Air in a robot vacuum passes from a fixed duct up into a suction fan. Something must close the joint between them.

- The duct's flat top has a 24 mm round hole, with flat land out to a diameter of 33.4 mm.
- The fan's flat underside lies 2 mm above it, with a 24 mm inlet on the same axis.
- The fan stands on soft rubber mounts, so the gap varies a little, and vibration must not pass into the duct.
- Suction reaches 6,000 Pa. The air is filtered and dry.
- The opening must not be narrowed.
- The fan is lowered from above and screwed down; nobody can reach the joint afterwards.
- 60,000 robots a year, one joint in each.

Soft foam closes a gap that moves, and carries little vibration. I cut a flat ring from 3 mm sheet. In the 2 mm gap it is squeezed by a third, so it keeps contact if the fan rises slightly on its mounts.

The hole is 24 mm, the same as both openings, so it leaves the air path at full width. The outside is 33 mm, just inside the duct's land, which gives a sealing width of 4.5 mm all round. At 6,000 Pa the inward pull on the 2 mm high ring is only 0.012 N per millimetre of its length, so adhesive on the duct side holds it easily. The adhesive also keeps the ring in place while the fan comes down on it.

A steel-rule die cuts both circles in one stroke. A moulded rubber ring would need its own mould, and would be stiffer.

The model, in CadQuery:

```python
"""Fan seal."""

import cadquery as cq

FAN_SEAL = 3

result = cq.Workplane("XY").circle(33 / 2).circle(24 / 2).extrude(FAN_SEAL)
```
